At the top of a guarding cabin, front and rear, a member has to tie two posts together and carry the edge of the roof. The posts are 80 mm square mild steel tubes with 5 mm walls. Their inner faces stand 1,620 mm apart. A facing sheet's 2 mm flange lies on their tops, and the roof sheet lies on that. Both sheets also rest on the member and are held from above by M5 screws, one at mid-span and one 600 mm to each side. The facing sheet hangs 8 mm in front of the posts' outer faces, so nothing may stand out further. The worst load is a fitter kneeling on the roof: 1,000 N at mid-span, with less than 1 mm of sag. Dry factory hall. We need 80 a year.

The member has to fill a 1,620 mm gap between 80 mm posts, level with their tops. I take the posts' own section, 80 × 80 × 5 mm in S235. It meets them face to face, can be welded all round if the top seam is then ground flush for the sheets, and adds no new bar to the store.

Taken as simply supported, 1,000 N at mid-span gives 405 Nm. With a section modulus of about 33 cm³ that is 12 MPa, and the sag is about 0.3 mm. A smaller tube would carry the load too: 80 × 40 × 5 mm on edge, which the cabin's frame also uses, would sag by less than 0.6 mm and save about 5 kg. It would give the sheets only half the width to rest on, so I keep the posts' section.

Both ends are sawn square. Three M5 holes in the top wall, at the middle and 600 mm either side, take the roof screws. The 5 mm wall gives them one diameter of thread, enough for sheet, so no nuts are needed inside a closed tube. Drilling in a jig keeps the holes in line with the roof. The rail is powder-coated with the welded frame, threads masked.

The part in build123d (millimetres):

```python
"""Cross rail."""

from functools import cache
from types import SimpleNamespace as Sizes
from build123d import *

def grid(us, vs):
    return [(u, v) for u in us for v in vs]


def both(size, middle=0):
    return middle - size, middle + size


POST = Sizes(side=80, wall=5, x=850, rows=(50, 1200, 2250), plate=16)
WALL_M = POST.wall  # screws in the frame's tubes get one diameter of thread
POST_INNER, POST_OUTER = both(POST.side / 2, POST.x)
ROOF_COLUMNS = (-600, 0, 600)
CUT = Mode.SUBTRACT
MIDDLE = [(0, 0)]


def across(axis, at=0):
    return {"X": Plane.YZ.offset(at), "Y": Plane.XZ.offset(-at), "Z": Plane.XY.offset(at)}[axis]


def spot(axis, at, place=(0, 0)):
    return across(axis, at).from_local_coords(place)


def pad(sketch, start, end, axis="Z", mode=Mode.ADD):
    extrude(across(axis, start) * sketch, abs(end - start), dir=spot(axis, end - start).normalized(), mode=mode)


def rod(d, start, end, axis="Z", at=MIDDLE, mode=Mode.ADD):
    with BuildSketch() as circles:
        with Locations(*at):
            Circle(d / 2)
    pad(circles.sketch, start, end, axis, mode)


def bore(d, start, end, axis="Z", at=MIDDLE):
    rod(d, start, end, axis, at, CUT)


def box_section(width, height, wall):
    """Cold-formed hollow section to EN 10219."""
    with BuildSketch() as shape:
        RectangleRounded(width, height, 1.5 * wall)
        RectangleRounded(width - 2 * wall, height - 2 * wall, wall / 2, mode=CUT)
    return shape.sketch


def wall_holes(d, side, at, half=POST.side / 2, depth=POST.wall + 2):
    """Holes through one wall of a hollow section."""
    sign = int(side[0] + "1")
    bore(d, sign * half, sign * (half - depth), side[1], at)


SPAN = both(POST_INNER)


def rail(width, height, span, **holes):
    """A length of the frame's hollow section along X, tapped at places in its top, bottom, left or right wall."""
    with BuildPart() as tube:
        pad(box_section(width, height, POST.wall), *span, "X")
        for wall, at in holes.items():
            side, half = {"top": ("+Z", height), "bottom": ("-Z", height), "left": ("+Y", width), "right": ("-Y", width)}[wall]
            wall_holes(WALL_M, side, at, half / 2)
    return tube.part


@cache
def make_cross_rail():
    return rail(POST.side, POST.side, SPAN, top=grid(ROOF_COLUMNS, (0,)))


result = make_cross_rail()
```
